Cutting oxygen at 7 bar runs through this part, from a torch's valve body down to its tip seat. Yearly quantity: 300.

Heights are from the tip seat's top face.

- Foot: a socket in the brass seat, 4 mm in diameter and 4 mm deep. This joint is permanent and must withstand heat from the tip.
- Top: a 5 mm smooth bore with a lead-in, from height 158 to 164. The part must plug in here after the foot is joined, and pull out for repair.
- The part lies in a 14 mm sleeve, its axis 4 mm off centre. A second tube, 5 mm across, runs parallel with its axis 7.3 mm away. From height 148 up it carries an injector on the same axis, 7 mm across.
- The tip's cutting orifice is 1.2 mm; the part should not throttle it.
- Everything that touches oxygen must be clean and free of grease.

The two ends need different joints. The foot is silver-brazed, as it sits near the flame. The top has an O-ring, so it plugs in cold and pulls out again.

Drawn brass tube, 5 mm outside and 2 mm inside, is turned at both ends. The bore has 2.8 times the area of the 1.2 mm orifice, so the tip governs the flow. The outside stays 0.5 mm clear of the sleeve, 2.3 mm from the other tube and 1.3 mm from its injector.

The foot is reduced to 3.94 mm, which leaves a braze gap of 0.03 mm all round. It is 5 mm long for a 4 mm socket, so the shoulder stands 1 mm clear and the seam can be seen.

At the top, 4.94 mm slides into the 5 mm bore. In a groove whose floor lies 0.8 mm from the bore, a 1 mm ring is squeezed by 20 %; 0.7 mm of wall remains under it. Pressure pushes on the top, a ring of 19.6 - 3.1 = 16.5 mm², with 0.7 x 16.5 = 12 N, which the brazed foot carries easily.

The model, in FreeCAD:

```python
"""Oxygen tube, drawn about its own axis. The tip seat's top face lies at z = 78."""

import FreeCAD as App
import Part
from FreeCAD import Vector

EDGE = 0.4
FOOT_EDGE = 0.3
SHOULDER_EDGE = 0.15
BRAZE_GAP = 0.06
CORD_GROOVE_W = 1.4
CORD_GROOVE = 0.8
BARREL_TOP_Z = 236
SEAT_TOP_Z = 78
GAS_TUBE_D = 5
OXYGEN_BORE = 2
TUBE_LAP = 4
INJECTOR_WAIST_Z = 241.5
LOW_SEAL_Z = 239

TUBE_LOW_Z = SEAT_TOP_Z - TUBE_LAP
OXYGEN_FOOT_D = GAS_TUBE_D - 1

foot_d = OXYGEN_FOOT_D - BRAZE_GAP
spigot_d = GAS_TUBE_D - BRAZE_GAP
groove_d = GAS_TUBE_D - 2 * CORD_GROOVE
shoulder_z = SEAT_TOP_Z + 1
spigot_z = BARREL_TOP_Z - 2
groove_low_z = LOW_SEAL_Z - CORD_GROOVE_W / 2
groove_top_z = LOW_SEAL_Z + CORD_GROOVE_W / 2

# Outside and inside as (diameter, z), with the open edges chamfered
outside = [
    (foot_d - 2 * FOOT_EDGE, TUBE_LOW_Z),
    (foot_d, TUBE_LOW_Z + FOOT_EDGE),
    (foot_d, shoulder_z),
    (GAS_TUBE_D - 2 * SHOULDER_EDGE, shoulder_z),
    (GAS_TUBE_D, shoulder_z + SHOULDER_EDGE),
    (GAS_TUBE_D, spigot_z),
    # the spigot that slides into a bore, with the groove for its O-ring
    (spigot_d, spigot_z),
    (spigot_d, groove_low_z),
    (groove_d, groove_low_z),
    (groove_d, groove_top_z),
    (spigot_d, groove_top_z),
    (spigot_d, INJECTOR_WAIST_Z - EDGE),
    (spigot_d - 2 * EDGE, INJECTOR_WAIST_Z),
]
inside = [(OXYGEN_BORE, TUBE_LOW_Z), (OXYGEN_BORE, INJECTOR_WAIST_Z)]

points = [Vector(d / 2, 0, z) for d, z in outside + inside[::-1]]
profile = Part.Face(Part.makePolygon(points + points[:1]))
tube = profile.revolve(Vector(0, 0, 0), Vector(0, 0, 1), 360)

result = tube
Part.show(result)
```
